- Carries a robot hand on the last joint of its arm. Datum: wrist centre; x is the joint's axis, z points to the hand.
- Joint output: face at x 22, 35 mm across, 1 mm proud of the actuator's case; six M3 threads and two 4 mm pins 120° apart, 8 proud, on a 27 mm circle. The pins' spacing may stray by 0.3 mm.
- The wrist's rim, 63 mm across, ends at x 29. Inside it a 1.6 mm lead coils round this piece and then runs to the hand.
- Hand: seat at z 52, or z 56 beyond x 8; five M3 threads on a 52 mm circle, 60° apart, none at +x; 12 mm pilot hole. Its lead's socket, 11.6 x 5.2 mm, sits at x 32.
- Fork tips reach 45.6 mm from the x axis.
- Worst load: 3 kg at z 140 plus a 0.4 kg hand, in any direction; 12 N m about x. 100 a year.

The load path turns a corner, from a face square to x into a seat square to z. So the piece is an angle: an arm 9 mm thick beside the wrist, and a 72 mm flange above it. I print it solid in PETG, standing on its side, so that both legs bend along the layers.

The arm is weakest at the pocket for the lead's plug, which begins 27 mm from the joint's axis. The load bends it there with 3.6 N m, and 29 x 9 mm of full section remains: 3600 / (29 × 9² / 6) = 9 MPa.

Torque goes through the two pins, 23.4 mm apart: 12 / 0.0234 = 513 N each, or about 18 MPa over 7 mm of contact. One pin has a round hole. The other has a slot along the line between them, which accepts the stray spacing and still takes torque.

The flange starts at z 46, just clear of the fork tips. A 36 mm spool behind the arm takes the coiled lead, and a groove leads it up to the socket. A short spigot centres the hand.

The part in FreeCAD (millimetres):

```python
"""Hand bracket."""

import math

import FreeCAD as App
import Part
from FreeCAD import Vector

CLEAR = {2: 2.4, 3: 3.4, 4: 4.5}  # clearance holes
LEAD_IN = 0.5
SEAT_TIGHT = 0.08
WASHER_D = 9
DOWEL_D = 4
DOWEL_TIGHT = 0.03
DEEP_DOWEL_HOLE = 9
DOWEL_FLOAT = 0.3  # the hand bracket's second dowel stands in a slot, free by this much toward the first and away from it
OUTPUT_D = 35
OUTPUT_PCD = 27
OUTPUT_DOWELS = (60, 180)
PLUG_NOSE = 4.5
LEAD_PLUG_W, LEAD_PLUG_H, COUPLING_L = 11.6, 5.2, (13, 9)  # MR30, for the hand lead; lengths of a socket and of a plug's body
NECK_D, LIP_H = 38, 0.7  # the neck that stands on the joint's output; its lip centres the bracket there
J7_X = 22
RIM_X = 23.3
SPOOL_R = 18
ARM_X, ARM_R, ARM_W, ARM_ROUND, ARM_SEAT_X = (29.5, 38.5), 20.5, 46, 43, 32  # the hand bracket's arm
FLANGE_D, FLANGE_Z, FLANGE_PCD, FLANGE_GROOVE = 72, (46, 52), 52, (44, 59, 3)
FLANGE_PILOT_D, FLANGE_STEP_X = 12, 8  # beyond the step the flange is thicker
HAND_COUPLING_X, LEAD_GROOVE = 32, 2.2  # the hand's socket in the flange, and the lead's way up the arm
PALM_Z = 56
X, Z = Vector(1, 0, 0), Vector(0, 0, 1)
FAR = 80


def polar(r, angle):
    return r * math.cos(math.radians(angle)), r * math.sin(math.radians(angle))


def rod(at, d, start, end, axis):
    """A cylinder from start to end along an axis through a point."""
    return Part.makeCylinder(d / 2, end - start, at + axis * start, axis)


def block(x, y, z):
    return Part.makeBox(x[1] - x[0], y[1] - y[0], z[1] - z[0], Vector(x[0], y[0], z[0]))


def across(width, middle=0):
    return middle - width / 2, middle + width / 2


def dowel_hole(at):
    """In plastic, along x, with a lead-in."""
    r = (DOWEL_D - DOWEL_TIGHT) / 2
    return [
        Part.makeCone(r + LEAD_IN, r, LEAD_IN, at, X),
        rod(at, 2 * r, LEAD_IN, DEEP_DOWEL_HOLE, X),
    ]


def slot_wire(at, angle, r):
    """A slot's outline in a plane across x; the angle is from y toward z."""
    u = Vector(0, *polar(1, angle))
    v = Vector(0, *polar(1, angle + 90))
    a, b = at - u * DOWEL_FLOAT, at + u * DOWEL_FLOAT
    return Part.Wire([
        Part.LineSegment(a - v * r, b - v * r).toShape(),
        Part.Arc(b - v * r, b + u * r, b + v * r).toShape(),
        Part.LineSegment(b + v * r, a + v * r).toShape(),
        Part.Arc(a + v * r, a - u * r, a - v * r).toShape(),
    ])


def dowel_slot(at, angle):
    """In plastic, with a lead-in: it holds its dowel across the slot only."""
    r = (DOWEL_D - DOWEL_TIGHT) / 2
    neck = slot_wire(at + X * LEAD_IN, angle, r)
    mouth = slot_wire(at, angle, r + LEAD_IN)
    return [
        Part.makeLoft([mouth, neck], True, True),
        Part.Face(neck).extrude(X * (DEEP_DOWEL_HOLE - LEAD_IN)),
    ]


ORIGIN = Vector(0, 0, 0)
ARM_SCREWS = [Vector(ARM_SEAT_X, *polar(OUTPUT_PCD / 2, (k + 0.5) * 60)) for k in range(6)]
ARM_DOWEL, ARM_SLOT = (Vector(J7_X, *polar(OUTPUT_PCD / 2, a)) for a in OUTPUT_DOWELS)
ARM_SLOT_ANGLE = sum(OUTPUT_DOWELS) / 2 + 90  # runs from one to the other
FLANGE_SCREWS = [Vector(*polar(FLANGE_PCD / 2, a), FLANGE_Z[0] + FLANGE_GROOVE[2]) for a in range(60, 360, 60)]

# Flange
flange = rod(ORIGIN, FLANGE_D, *FLANGE_Z, Z)
flange = flange.makeFillet(2, [e for e in flange.Edges if abs(e.CenterOfMass.z - FLANGE_Z[0]) < 1e-3])
groove = Part.makeCylinder(FLANGE_GROOVE[1] / 2, FLANGE_GROOVE[2], Vector(0, 0, FLANGE_Z[0]), Z, 260)
groove = groove.cut(rod(ORIGIN, FLANGE_GROOVE[0], FLANGE_Z[0] - 1, FLANGE_Z[0] + FLANGE_GROOVE[2] + 1, Z))
groove.rotate(ORIGIN, Z, 50)
flange = flange.cut(groove)

# That part of a disc which lies toward the bracket's arm
beyond_step = rod(ORIGIN, FLANGE_D, FLANGE_Z[1], PALM_Z, Z).common(
    block((FLANGE_STEP_X, FAR), (-FAR, FAR), (FLANGE_Z[1] - 1, PALM_Z + 1)))

# Arm
arm_top = block((J7_X, ARM_X[1]), across(ARM_W), (FLANGE_Z[0], PALM_Z))
corners = [(ARM_R, 0), (ARM_W / 2 - 2, FLANGE_Z[0]), (-(ARM_W / 2 - 2), FLANGE_Z[0]), (-ARM_R, 0), (ARM_R, 0)]
arm = Part.Face(Part.makePolygon([Vector(ARM_X[0], y, z) for y, z in corners])).extrude(X * (ARM_X[1] - ARM_X[0]))

# Neck
neck = [
    rod(ORIGIN, NECK_D, J7_X - LIP_H, RIM_X, X),
    rod(ORIGIN, 2 * SPOOL_R, RIM_X, ARM_X[0], X),
    rod(ORIGIN, 2 * ARM_R, *ARM_X, X),
]

bracket = flange.multiFuse([beyond_step, arm_top, arm, *neck]).removeSplitter()
bracket = bracket.common(rod(ORIGIN, 2 * ARM_ROUND, -FAR, FAR, Z))
bracket = bracket.cut(rod(ORIGIN, OUTPUT_D + 0.1, J7_X - 1, J7_X, X))

# Holes for M3 screws whose captive washers bear on the arm's seats
for p in ARM_SCREWS:
    bracket = bracket.cut(rod(p, CLEAR[3], J7_X - ARM_SEAT_X, 0, X))
    bracket = bracket.cut(rod(p, WASHER_D + 0.6, 0, ARM_X[1] - ARM_SEAT_X, X))

for hole in dowel_hole(ARM_DOWEL) + dowel_slot(ARM_SLOT, ARM_SLOT_ANGLE):
    bracket = bracket.cut(hole)

# Pilot
pilot_r = FLANGE_PILOT_D / 2 - 0.1
pilot = rod(ORIGIN, 2 * pilot_r, FLANGE_Z[1], FLANGE_Z[1] + 1, Z)
pilot_tip = Part.makeCone(pilot_r, FLANGE_PILOT_D / 2 - 0.5, 0.4, Vector(0, 0, FLANGE_Z[1] + 1), Z)
bracket = bracket.multiFuse([pilot, pilot_tip])

for p in FLANGE_SCREWS:
    bracket = bracket.cut(rod(p, CLEAR[3], 0, 7, Z))

# The lead's groove, the room for its plug and the hand's socket
bracket = bracket.cut(block((ARM_X[0], ARM_X[0] + LEAD_GROOVE), across(5), (SPOOL_R + 1.5, FLANGE_Z[0])))
bracket = bracket.cut(block(
    across(LEAD_PLUG_H + 0.6, HAND_COUPLING_X),
    across(LEAD_PLUG_W + 0.6),
    (PALM_Z - (sum(COUPLING_L) + PLUG_NOSE + 2.5), PALM_Z - COUPLING_L[0])))
bracket = bracket.cut(block(
    across(LEAD_PLUG_H - SEAT_TIGHT, HAND_COUPLING_X),
    across(LEAD_PLUG_W - SEAT_TIGHT),
    (PALM_Z - COUPLING_L[0], PALM_Z)))

result = bracket.removeSplitter()
Part.show(result)
```
